- Closes the front of a servo motor, carries the rotor and joins the motor to a gear unit.
- Datum: the joint face, on the rotor's axis; minus is toward the motor.
- Gear unit: H7 recess 95 x 3, four M8 studs on a 115 circle, with nuts and 16 mm washers on the motor side.
- Rotor bearing 35 x 11 at -18 to -7, fixed both ways. Oil seal 30 x 7 at -5 to +2.
- Housing: 74 square with 7.5 bevels, bore 64, front face at -27. Four M4 tie screws at (±29, ±29) reach 8 past it; a 3 mm locating pin at (-20, -30.5).
- Brake: back face at -31, pilot 35 x 2, four M3 on a 45 circle.
- Loads: 0.8 kN on the bearing, 5 N m from the brake.
- Sprayed with coolant. The closed motor must be leak-tested through this part.
- 400 a year.

This part is a wide flange on a square neck. Turned from solid it would be mostly chips, and a die costs too much for 400 a year. I sand-cast it in A356, then turn the fits and mill the rest.

The flange is 140 mm across and 9 mm thick, with a 95 mm spigot. The neck continues the housing's bevelled square. With full corners it would reach 52.3 mm from the axis, and a washer on the 57.5 mm stud radius would foul it. The bevels bring that to 47 mm and leave 2.5 mm. The 2 mm fillet at the neck's foot takes all but 0.5 mm of this, and the washer still lies flat.

One bore steps from 35 mm for the bearing to 30 mm for the seal. The step stops the bearing in front and a circlip groove holds it behind. The mouth of the same bore centres the brake. O-ring grooves lie in the flange face and on the rear spigot. The tie-screw threads are blind, so they can't leak. An M5 port on top meets a 4 mm passage to the motor's inside for the leak test.

CAD program (FreeCAD, mm):

```python
"""Front shield."""

import math

import FreeCAD as App
import Part
from FreeCAD import Vector


class Bearing:
    def __init__(self, d, outside, width):
        self.d, self.outside, self.width = d, outside, width


class Clip:  # DIN 471 and DIN 472
    def __init__(self, groove, slot, t, lug, back, hole, gap):
        self.groove, self.slot, self.t = groove, slot, t
        self.lug, self.back, self.hole, self.gap = lug, back, hole, gap


class Ring:  # O-rings, squeezed by a fifth
    def __init__(self, bore, cord, groove_w, groove_depth):
        self.bore, self.cord, self.groove_w, self.groove_depth = bore, cord, groove_w, groove_depth


class Seal:  # DIN 3760; nose is the small end of the shaft's lead-in
    def __init__(self, d, outside, width, nose):
        self.d, self.outside, self.width, self.nose = d, outside, width, nose


EDGE = 0.5  # lead-in on every seat, spigot and shaft step
SPIGOT_UNDER = 0.04  # inside the motor
PITCH = {3: 0.5, 4: 0.7, 5: 0.8, 6: 1, 8: 1.25}
CLEAR = {3: 3.4, 4: 4.5, 6: 6.6, 8: 9}
B6202 = Bearing(15, 35, 11)
CLIP_35 = Clip(37, 1.6, 1.5, 5.4, 3.4, 2.5, 6.8)
SHIELD_RING = Ring(61, 1.5, 2, 1.2)
FLANGE_RING = Ring(100, 2, 2.5, 1.6)
MOTOR_SEAL = Seal(14, 30, 7, 12.1)
SHIM_T = 0.5
MOTOR_W, BEVEL = 74, 7.5
ROUND_D, ROUND_T, ROUND_SPIGOT_D, ROUND_SPIGOT_L, STUD_CIRCLE = 140, 9, 95, 2.5, 115  # IEC 60072 flange FF115
NECK_L = 18
NECK_FILLET = 2
X_HOUSING_FRONT = -ROUND_T - NECK_L
X_TEST_PORT = -17
TIE_AT = 29
TIE_THREAD = 11
STATOR_D = 64
SHIELD_SPIGOT_L = 4
X_FRONT_BEARING = -18
X_BRAKE = X_HOUSING_FRONT - SHIELD_SPIGOT_L
BRAKE_CIRCLE = 45
CLOCK_PIN_D = 3
CLOCK_PIN_IN = 6
VENT_D, VENT_AT, VENT_L, TEST_PORT_THREAD = 4, 27, 18, 7
SMALL_THREAD = 7
X_SHIELD_CLIP = X_FRONT_BEARING - SHIM_T


def polar(radius, *angles):
    return [(radius * math.cos(math.radians(a)), radius * math.sin(math.radians(a))) for a in angles]


def snug_groove(clip, z, way=1):
    """The groove of a circlip that rests on a shim at z: its loaded flank leaves no play."""
    return (clip.groove, z + clip.t - clip.slot if way > 0 else z - clip.t, clip.slot)


CORNERS = (45, 135, 225, 315)
STUDS = polar(STUD_CIRCLE / 2, *CORNERS)
TIE_SCREWS = polar(TIE_AT * math.sqrt(2), *CORNERS)
BRAKE_SCREWS = polar(BRAKE_CIRCLE / 2, *CORNERS)
CLOCK_PIN = (-20, -30.5)
SHIELD_SPIGOT_D = STATOR_D - SPIGOT_UNDER
SHIELD_GROOVE_D = STATOR_D - 2 * SHIELD_RING.groove_depth
RING_FROM_FACE = 0.6  # land between a shield's face and its O-ring groove
MOTOR_CORNER_D = 96  # the round that the bevelled square is milled from
FRONT_SHIELD_STEPS = [(SHIELD_SPIGOT_D, X_HOUSING_FRONT), (MOTOR_CORNER_D, -ROUND_T), (ROUND_D, 0), (ROUND_SPIGOT_D, ROUND_SPIGOT_L)]
FRONT_SHIELD_BORE = [(B6202.outside, X_FRONT_BEARING + B6202.width), (MOTOR_SEAL.outside, ROUND_SPIGOT_L)]
FRONT_SHIELD_GROOVE = (SHIELD_GROOVE_D, X_HOUSING_FRONT - RING_FROM_FACE - SHIELD_RING.groove_w, SHIELD_RING.groove_w)
FRONT_CLIP_GROOVE = snug_groove(CLIP_35, X_SHIELD_CLIP, -1)


def contour(start, steps, side=1, edge=EDGE):
    """Points (radius, z) along a turned outside (side 1) or bore (side -1), with its outer corners chamfered."""
    radii = [-side * math.inf, *(d / 2 for d, _ in steps), -side * math.inf]
    points = []
    for before, r, after, (_, end) in zip(radii, radii[1:], radii[2:], steps):
        first, last = (min(edge, max(side * (r - other), 0)) for other in (before, after))
        points += [(r - side * first, start), (r, start + first), (r, end - last), (r - side * last, end)]
        start = end
    return [p for p, q in zip(points, [None, *points]) if q is None or math.dist(p, q) > 1e-6]


def half_section(outside, bore=None):
    """The face between a contour and a bore, or the axis, to be revolved."""
    inside = bore or [(0, outside[0][1]), (0, outside[-1][1])]
    points = [*outside, *reversed(inside)]
    corners = [Vector(p[0], 0, p[1]) for p, q in zip(points, [points[-1], *points]) if math.dist(p, q) > 1e-6]
    return Part.Face(Part.makePolygon(corners + corners[:1]))


def revolved(section):
    return section.revolve(Vector(0, 0, 0), Vector(0, 0, 1), 360)


def groove_section(groove, to_d):
    """A groove (root diameter, start, width) that is open toward the diameter to_d."""
    root, start, width = groove
    return half_section([(root / 2, start), (root / 2, start + width)], [(to_d / 2, start), (to_d / 2, start + width)])


def face_groove_section(ring):
    """An O-ring's groove in a face at z = 0 that looks along +Z."""
    middle = ring.bore + ring.cord
    return groove_section((middle - ring.groove_w, -ring.groove_depth, ring.groove_depth), middle + ring.groove_w)


def bevelled(width, height, bevel, z):
    x, y = width / 2, height / 2
    points = [
        (x, bevel - y), (x, y - bevel), (x - bevel, y), (bevel - x, y),
        (-x, y - bevel), (-x, bevel - y), (bevel - x, -y), (x - bevel, -y),
    ]
    return Part.Face(Part.makePolygon([Vector(px, py, z) for px, py in points + points[:1]]))


def drill_point(d):
    return d / 2 * math.tan(math.radians(20))


def drilled(d, depth):
    """A blind hole down from z = 0."""
    return revolved(half_section([(0, -depth - drill_point(d)), (d / 2, -depth), (d / 2, 0)]))


def core_depth(d, depth):
    return depth + 3 * PITCH[d]


def tapped(d, depth):
    """A blind thread down from z = 0, with its core hole."""
    core = drilled(round(d - PITCH[d], 1), core_depth(d, depth))
    thread = Part.makeCylinder(d / 2, depth, Vector(0, 0, -depth))
    return core.fuse(thread).removeSplitter()


def from_rear(points, z):
    return [App.Placement(Vector(x, y, z), App.Rotation(Vector(1, 0, 0), 180)) for x, y in points]


def from_top(points, y):
    return [App.Placement(Vector(x, y, z), App.Rotation(Vector(1, 0, 0), -90)) for x, z in points]


def placed(tool, places):
    return [tool.transformed(place.toMatrix()) for place in places]


shield = revolved(half_section(contour(X_BRAKE, FRONT_SHIELD_STEPS), contour(X_BRAKE, FRONT_SHIELD_BORE, -1)))

# the neck is flush with the housing
neck = bevelled(MOTOR_W, MOTOR_W, BEVEL, X_HOUSING_FRONT).extrude(Vector(0, 0, NECK_L))
around_neck = Part.makeCylinder(MOTOR_CORNER_D / 2 + 1, NECK_L, Vector(0, 0, X_HOUSING_FRONT)).cut(neck)
shield = shield.cut(around_neck).removeSplitter()
neck_edges = [e for e in shield.Edges if isinstance(e.Curve, Part.Line) and abs(e.CenterOfMass.z + ROUND_T) < 0.01]
shield = shield.makeFillet(NECK_FILLET, neck_edges)

cuts = [
    revolved(groove_section(FRONT_SHIELD_GROOVE, STATOR_D + 1)),
    revolved(groove_section(FRONT_CLIP_GROOVE, MOTOR_SEAL.outside)),
    revolved(face_groove_section(FLANGE_RING)),
]
cuts += [Part.makeCylinder(CLEAR[8] / 2, ROUND_T + 2, Vector(x, y, -ROUND_T - 1)) for x, y in STUDS]
cuts += placed(tapped(4, TIE_THREAD), from_rear(TIE_SCREWS, X_HOUSING_FRONT))
cuts += placed(drilled(CLOCK_PIN_D, CLOCK_PIN_IN), from_rear([CLOCK_PIN], X_HOUSING_FRONT))
cuts += placed(tapped(3, SMALL_THREAD), from_rear(BRAKE_SCREWS, X_BRAKE))
cuts += placed(drilled(VENT_D, VENT_L), from_rear([(0, VENT_AT)], X_BRAKE))  # joins the leak-test port to the motor's inside
cuts += placed(tapped(5, TEST_PORT_THREAD), from_top([(0, X_TEST_PORT)], MOTOR_W / 2))
for tool in cuts:
    shield = shield.cut(tool)

result = shield.removeSplitter()
Part.show(result)
```
